- Carries three fan blades on a toy motor's shaft at 2,250 rpm, with up to 0.44 mN m of torque.
- Datum: the top of the motor. The plain steel shaft, 2.0 mm across, ends 14.2 mm above it.
- The blades are flat polypropylene sheet, 0.5 mm thick, 120 degrees apart, pitched 10 degrees about radial lines 13.8 mm above the datum.
- Each root is a dovetail: 7.2 mm wide at 5.2 mm from the axis and 4.8 mm at 7.6 mm, where shoulders 12.4 mm wide begin.
- One blade weighs 0.21 g, with its centre of mass 22 mm from the axis.
- Nothing may stand higher than 21 mm above the datum.
- Children's fingers will touch it, so no blade may come loose.
- 20,000 a year.

Each blade pulls outward with 0.00021 x 0.022 x 236² = 0.26 N. I mould the hub round the three roots, so the dovetails hold this pull by their shape and there is nothing to assemble. Polypropylene matches the blades and can fuse to them.

The hub is a cup, 20 mm across and 8 mm high, with 1.5 mm walls. A pad under the roof encloses each root. The blades' middle lies 6 mm above the rim; the roots' high edges reach 7.3 mm, so the roof still closes over them. The cup is widest at the blades' height, where the mould parts, and the parting follows each blade's plane.

The central boss has a 1.93 mm bore, 6.4 mm deep, pressed on the shaft. A tolerance of ±0.035 mm leaves at least 0.035 mm of grip. That is about 13 MPa, or 13 x 38 x 0.2 x 1 = 99 N mm when new. Creep will take much of it, but only 0.44 N mm is needed.

The part in OpenSCAD (millimetres):

```openscad
// Hub. Moulded round the roots of the three blades. z = 0 is the cup's open rim, 7.8 mm above the top of the motor.

$fn = 96;
eps = 0.01;

AXLE_CHAMFER = 0.3;
DRAFT = 1;
HUB_D = 20;
HUB_H = 8;
HUB_WALL = 1.5;
HUB_BOSS_D = 5;
HUB_BORE_D = 1.93;
HUB_BORE_H = 6.4;
// a pad holds each blade's root
HUB_PAD_U = 4;
HUB_PAD_W = 9.6;
HUB_PAD_Z = 4;
BLADES = 3;
BLADE_T = 0.5;
BLADE_PITCH = 10;
BLADE_Z = 6;  // low enough for the hub to close over the root's high edge
ROTOR_R = 36.3;
BLADE_TIP_R = 10;
SHOULDER_U = 7.6;
SHOULDER_W = 12.4;
// dovetail root
TANG_U = 5.2;
TANG_W = 7.2;
NECK_W = 4.8;

// A centred rectangle raised from z = 0, narrowing by the draft.
module drafted(size, height) {
    inset = 2 * height * tan(DRAFT);
    linear_extrude(height, scale = [1 - inset / size[0], 1 - inset / size[1]])
        square(size, center = true);
}

// One blade's outline, from the root out to the round tip.
module blade_outline() {
    hull() {
        translate([SHOULDER_U, -SHOULDER_W / 2]) square([eps, SHOULDER_W]);
        translate([ROTOR_R - BLADE_TIP_R, 0]) circle(BLADE_TIP_R);
    }
    polygon([
        [TANG_U, -TANG_W / 2], [SHOULDER_U, -NECK_W / 2], [SHOULDER_U + 1, -NECK_W / 2],
        [SHOULDER_U + 1, NECK_W / 2], [SHOULDER_U, NECK_W / 2], [TANG_U, TANG_W / 2]
    ]);
}

// Flat, along x from the rotor's axis.
module blade() {
    linear_extrude(BLADE_T, center = true)
        offset(r = BLADE_T) offset(delta = -BLADE_T)      // outer corners
            offset(r = -BLADE_T) offset(delta = BLADE_T)  // inner corners
                blade_outline();
}

// In the hub. The leading edge is the high one when the rotor turns anticlockwise, so it blows down.
module blade_places() {
    for (k = [0 : BLADES - 1])
        rotate([0, 0, k * 360 / BLADES])
            translate([0, 0, BLADE_Z])
                rotate([BLADE_PITCH, 0, 0])
                    children();
}

// A cup with a boss for the shaft and a pad for each blade.
module hub_blank() {
    r = HUB_D / 2;
    lean = tan(DRAFT);
    roof = HUB_H - HUB_WALL;
    inner = HUB_D / 2 - HUB_WALL;
    boss = HUB_BOSS_D / 2;
    bore = HUB_BORE_D / 2;

    rotate_extrude()
        polygon([
            [0, HUB_H], [r - (HUB_H - BLADE_Z) * lean, HUB_H], [r, BLADE_Z], [r - BLADE_Z * lean, 0],
            [inner, 0], [inner - roof * lean, roof],
            [boss + roof * lean, roof], [boss, 0],
            [bore + AXLE_CHAMFER, 0], [bore, AXLE_CHAMFER], [bore, HUB_BORE_H], [0, HUB_BORE_H]
        ]);

    // pads, ending inside the wall
    intersection() {
        cylinder(r = r - HUB_WALL / 2, h = HUB_H);
        for (k = [0 : BLADES - 1])
            rotate([0, 0, k * 360 / BLADES])
                translate([HUB_PAD_U + r / 2, 0, roof + eps])
                    mirror([0, 0, 1])
                        drafted([r, HUB_PAD_W], roof - HUB_PAD_Z + eps);
    }
}

difference() {
    hub_blank();
    blade_places() blade();
}
```
